A nut holds a 56 kg cast iron flywheel on the end of a spindle, and a part is needed between them that spreads the nut's force over the hub, 30 a year. Measured outward from the hub's face, which is 152 mm across with an open keyway reaching 34.4 mm from the axis, the spindle's 60 mm seat goes on for 3 mm, then an M50 × 1.5 thread runs to the spindle's end at 30 mm. The nut is 84 mm in diameter, 72 mm across its flats and 20 mm high, and a spanner must reach those flats; the key carries all the torque, so only clamping force acts here.

Without a plate the nut would stop against the step of the spindle's seat, 3 mm outside the hub, and clamp nothing. Under the nut the plate is 6 mm thick, so 3 mm is left for drawing up, and the 20 mm nut still ends 4 mm inside the thread's end.

The plate covers the hub's full 152 mm. It also bridges the open keyway, which would otherwise lie right under the nut. The 60.2 mm bore slips over the end of the seat and so centres the plate.

Round the nut is a 96 mm recess. The plate is 9 mm thick outside it, and a ring of 116 mm diameter rises to 8 mm above the nut's seat. This ring stiffens the plate against dishing, yet leaves 12 mm of the nut's flats free for the spanner.

It is turned in two chuckings from C45 tube, which saves drilling out the middle. Steel takes the nut's narrow contact better than the iron hub would.

The model, in build123d:

```python
"""Hub plate. Spreads the nut's force over the flywheel's hub.

The nut's seat is z = 0 and the hub's face is z = 6, so outward is -z.
"""

from build123d import *

HUB_PLATE = (152, 6)
FLYWHEEL_BORE = 60
X, Y, Z = Vector(1, 0, 0), Vector(0, 1, 0), Vector(0, 0, 1)
CUT = Mode.SUBTRACT


def frame(at=(0, 0, 0), way=Z, across=None):
    """A place at a point, with its z along way."""
    way = Vector(way)
    return Plane(origin=at, z_dir=way, x_dir=across or (Y if abs(way.X) > 0.9 else X - way * way.X)).location


def barrel(axis, centres, d, ends, mode=Mode.ADD):
    """Round bosses or bores along an axis; a centre is (y, z), (x, z) or (x, y)."""
    a, b = sorted(ends)
    spots = [{"x": (a, u, v), "y": (u, a, v), "z": (u, v, a)}[axis] for u, v in (centres if isinstance(centres, list) else [centres])]
    add([Solid.make_cylinder(d / 2, b - a, Plane(frame(p, {"x": X, "y": Y, "z": Z}[axis]))) for p in spots], mode=mode)


def outline(corners, plane=Plane.XY):
    """A sketch through corners (u, v) or (u, v, radius)."""
    with BuildSketch(plane) as sketch:
        turn = sum(p[0] * q[1] - q[0] * p[1] for p, q in zip(corners, corners[1:] + corners[:1]))
        Polygon(*[c[:2] for c in (corners if turn > 0 else corners[::-1])], align=None)
        for u, v, r in (c for c in corners if len(c) == 3):
            fillet(sketch.vertices().sort_by_distance((u, v, 0))[0], r)
    return sketch.sketch


def turned(profile, place=Location(), mode=Mode.ADD):
    """A profile (radius, z), revolved about the z of a place."""
    add(revolve(outline(profile, Plane.XZ), Axis.Z, mode=Mode.PRIVATE).moved(place), mode=mode)


def stepped(start, steps, bore=0, place=Location(), mode=Mode.ADD, edge=1, lead=0):
    """Diameters (d, up to z) from start on, with a chamfer at both ends and a lead-in at each shoulder."""
    edge, points = edge if mode == Mode.ADD else 0, []
    for k, (d, end) in enumerate(steps):
        begin = steps[k - 1][1] if k else start
        first = edge if k == 0 else lead * (steps[k - 1][0] < d)
        last = edge if k == len(steps) - 1 else lead * (steps[k + 1][0] < d)
        points += [(d / 2 - first, begin), (d / 2, begin + first), (d / 2, end - last), (d / 2 - last, end)]
    turned(list(dict.fromkeys([(bore / 2, start), *points, (bore / 2, steps[-1][1])])), place, mode)


d, thick = HUB_PLATE
with BuildPart() as plate:
    stepped(-8, [(116, -3), (d, thick)], FLYWHEEL_BORE + 0.2, lead=1)
    barrel("z", (0, 0), 96, (-8, 0), CUT)

result = plate.part
```
